- Sleeve that carries a 20 mm tube shaft with a mitre pinion on its front end, inside a robot's wrist. Ten a year.
- Datum: the wrist housing's rear face.
- The housing has a 46 mm bore, true for the first 40 mm. Ahead of it is a cast room at least 52 mm across. The sleeve goes in from the rear.
- Four M4 threads on a 58 mm circle in that face.
- Two ball bearings, 20 x 32 x 7 mm: the front one ends 145 mm ahead of the face, the rear one 5 mm behind it.
- The pinion's spiral teeth are centred 32 mm ahead of the front bearing's middle and take up to 184 N across the shaft at peak torque: 143 N round it and 116 N away from the mating wheel.
- The pinion's distance must be adjustable by shims, 0.3 to 0.8 mm, and hold within 0.05 mm.
- Closed room, with grease.

Both bearings must lie on one line, so one turned sleeve holds them, with a seat in each end. It is 150 mm long, of 6061. The bearings' middles are 143 mm apart, which keeps the overhung pinion steady.

Only the rear 40 mm fit the bore, at 45.96 mm. Ahead of that the sleeve is 2 mm thinner, so it passes the bore easily and needs no long fit.

The front end then stands free. Its bearing takes 184 × 175 / 143 = 225 N, 101.5 mm ahead of the bore. With 43.96 mm outside and 29 mm inside, the sleeve bends by about 0.008 mm. That is across the shaft, where no limit is set; it is small even beside the 0.05 mm allowed along it.

A flange 68 mm across clamps the shim against the housing with four M4 screws. It is 4.5 mm thick, which with a 0.5 mm shim brings the rear bearing to its place.

CAD program (CadQuery, mm):

```python
"""Pinion cartridge. z runs to the rear from the wrist's centre; the housing's rear face lies at z = 191."""

import cadquery as cq

CLEAR = {3: 3.4, 4: 4.5, 5: 5.5, 6: 6.6, 8: 9, 10: 11, 12: 13.5, 16: 17.5, 20: 22}
PLAY = 0.04

BEARINGS = {688: (8, 16, 5), 6900: (10, 22, 6), 6804: (20, 32, 7), 6005: (25, 47, 12), 6806: (30, 42, 7), 6906: (30, 47, 9), 6007: (35, 62, 14), 6812: (60, 78, 10), 6818: (90, 115, 13)}
SHIM = 0.5  # as drawn; each is picked from 0.3 to 0.8, in steps of 0.1
A5_TUBE = (20, 4)
TUBE_FLAT = 1.5
NOSE_BEARING, NOSE_BEARING_Z = 688, 22  # in the face of the A5 pinion, from the wrist's centre
NOSE_BEARING_END = NOSE_BEARING_Z + BEARINGS[NOSE_BEARING][2]
A5_MITRE = (14, 21, (28, 23.5), 46, A5_TUBE[0], TUBE_FLAT, (BEARINGS[NOSE_BEARING][1], NOSE_BEARING_END, NOSE_BEARING_Z))
SPIGOT_END = 191
PINION_SLEEVE = 46
PINION_BEARING = 6804
SLEEVE_SEAT, SLEEVE_FLANGE = 40, 5
PINION_SCREWS = (58 / 2, 22.5, 360, 4)  # radius, start, sweep, count


def cartridge(d, flange, z0, z1, bearing, relief=0):
    """A flanged sleeve with a bearing seat in each end; its flange seats on a shim that lies at z1."""
    _, outside, width = BEARINGS[bearing]
    r, seat, top, room = d / 2 - PLAY / 2, outside / 2, z1 + SLEEVE_FLANGE, outside / 2 - 1.5
    skin = [(r - 1.5, z0), (r - 1, z0 + 0.5), (r - 1, relief - 2), (r, relief)] if relief else [(r - 0.5, z0), (r, z0 + 0.5)]
    return [(seat, z0 + 0.5), (seat + 0.5, z0), *skin, (r, z1 + SHIM), (flange / 2, z1 + SHIM), (flange / 2, top), (seat + 0.5, top), (seat, top - 0.5), (seat, top - width), (room, top - width), (room, z0 + width), (seat, z0 + width)]


PINION_FLANGE = 68
PINION_CARTRIDGE = cartridge(PINION_SLEEVE, PINION_FLANGE, A5_MITRE[3], SPIGOT_END, PINION_BEARING, SPIGOT_END - SLEEVE_SEAT)

result = (
    cq.Workplane("XZ")
    .polyline(PINION_CARTRIDGE)
    .close()
    .revolve(360, (0, 0, 0), (0, 1, 0))
    .faces(">Z")
    .workplane(origin=(0, 0, 0))
    .polarArray(*PINION_SCREWS)
    .hole(CLEAR[4], SLEEVE_FLANGE)
)
```
